A 7 kg control box needs a platform at the bow of a spraying boat, 40 a year, which also draws off the heat of its motor controllers. All distances run back from the front edge of a cross beam 38.1 mm wide and 863.6 mm long; rails of the same width run aft from it, 412.75 mm either side of the middle, and all three have a slot for M8 T-nuts along the middle of their tops. A valve plate on the starboard rail begins at 285 mm, and a battery lid at 311 mm. The box has M8 feet at 19 and 239.5 mm, 225 mm either side, a heat block with two M5 threads at 169 mm, 30 mm to port and 20 mm to starboard, and a row of eleven cable fittings pointing down at 250 mm, 330 mm between the outer centres and up to 28 mm across; two cable distributors, with M4 screws 60 and 96 mm apart, must hang near the rear edge, 265 mm to port and starboard.

The deck must be flat, conduct heat and carry little weight, so it is 3.04 mm 5052-H32 sheet, laser-cut, folded once and powder-coated.

It is screwed to the beam and both rails, which leaves the rear edge free over a long span. A 25 mm lip folded down there does the stiffening. The opening for the cables comes within 13 mm of that edge, but with the lip the edge sags only about 1 mm under half the box's weight, 35 N, at mid-span. The lip is 680 mm wide and ends short of the rails.

It also carries the distributors, through four 4.5 mm holes in its face.

One opening of 38 × 368 mm passes the whole row of cable fittings. Two 5.5 mm holes pull the heat block against the sheet, which then works as the cooling surface. The deck ends at 282 mm, 3 mm ahead of the valve plate and clear of the battery.

The part in CadQuery (millimetres):

```python
"""Deck. The bow points to -x and port is -y. The beam's front edge is at x = -495.3, the boat's middle at y = 0 and the sheet's underside at z = 0."""

import cadquery as cq

SIDES = (-1, 1)  # port, starboard
CLEAR = {3: 3.4, 4: 4.5, 5: 5.5, 6: 6.6, 8: 9, 10: 11}  # clearance holes
SHEET = 3.04
BEND_R = 4
FOLD = BEND_R + SHEET  # outside radius of a bend
GRID = 38.1
WIDTH = 863.6
RAIL_Y = WIDTH / 2 - GRID / 2
RAIL_X = -457.2
BOW_X = RAIL_X - GRID / 2
DECK_END, DECK_SCREW_XS, DECK_LIP, DECK_WINDOW = -213, (BOW_X, -356, -234), (680, 25), (38, 368)
BOX_X = -366
BOX_FOOT = (BOX_X - BOW_X, 225)
GLAND_X = 121
JUNCTION_Y = 265
JUNCTION_DROP = 17
JUNCTION_PITCH = 18
SINK_AT = (40, -5)
SINK_SCREW = 25
VALVE_PITCH = 80
PORT_VALVES, STARBOARD_VALVES = [-52 + k * VALVE_PITCH for k in range(2)], [-175 + k * VALVE_PITCH for k in range(4)]


def pm(size):
    return (-size / 2, size / 2)


def corners(size):
    return [(x, y) for x in pm(size[0]) for y in pm(size[1])]


def deck_flat(lip_end):
    """The deck's outline, with the lip reaching to lip_end."""
    half, root = DECK_LIP[0] / 2, DECK_END - FOLD - SHEET
    side = [(BOW_X - GRID / 2, -WIDTH / 2), (DECK_END, -WIDTH / 2), (DECK_END, -half - 4), (root, -half - 4), (root, -half), (lip_end, -half)]
    return side + [(x, -y) for x, y in reversed(side)]


DECK_HOLES = [(x, s * RAIL_Y) for x in DECK_SCREW_XS for s in SIDES] + [(BOX_X + x, y) for x, y in corners((2 * BOX_FOOT[0], 2 * BOX_FOOT[1]))]
DECK_SINK_HOLES = [(BOX_X + SINK_AT[0], SINK_AT[1] + s * SINK_SCREW) for s in SIDES]


def junction_screws(side):
    """Along a valve distributor, from its middle: it has a trunk and a socket for each valve."""
    count = len(PORT_VALVES if side < 0 else STARBOARD_VALVES)
    return pm((count + 1) * JUNCTION_PITCH + 6)


LIP_HOLE_YS = [s * JUNCTION_Y + y for s in SIDES for y in junction_screws(s)]

sheet = cq.Workplane("XY").polyline(deck_flat(DECK_END - FOLD)).close().extrude(SHEET)
sheet = sheet.edges("|Z").edges(">>X[1]").fillet(1.5)  # relief notches beside the lip
sheet = sheet.edges("|Z").edges("<Y or >Y").fillet(2)  # outer corners

deck_holes = cq.Workplane("XY").pushPoints(DECK_HOLES).circle(CLEAR[8] / 2).extrude(SHEET)
sink_holes = cq.Workplane("XY").pushPoints(DECK_SINK_HOLES).circle(CLEAR[5] / 2).extrude(SHEET)
opening = (
    cq.Workplane("XY", origin=(BOX_X + GLAND_X, 0, 0))
    .rect(*DECK_WINDOW)
    .extrude(SHEET)
    .edges("|Z")
    .fillet(12)
)

# stiffening lip
lip = (
    cq.Workplane("XZ", origin=(DECK_END, 0, 0))
    .moveTo(-FOLD - 1, SHEET)
    .lineTo(-FOLD, SHEET)
    .tangentArcPoint((0, -BEND_R), relative=False)
    .lineTo(0, SHEET - DECK_LIP[1])
    .lineTo(-SHEET, SHEET - DECK_LIP[1])
    .lineTo(-SHEET, -BEND_R)
    .tangentArcPoint((-FOLD, 0), relative=False)
    .lineTo(-FOLD - 1, 0)
    .close()
    .extrude(DECK_LIP[0] / 2, both=True)
)
lip_holes = (
    cq.Workplane("YZ", origin=(DECK_END, 0, 0))
    .pushPoints([(y, SHEET - JUNCTION_DROP) for y in LIP_HOLE_YS])
    .circle(CLEAR[4] / 2)
    .extrude(-SHEET)
)

result = sheet.cut(deck_holes).cut(sink_holes).cut(opening).union(lip).cut(lip_holes)
```
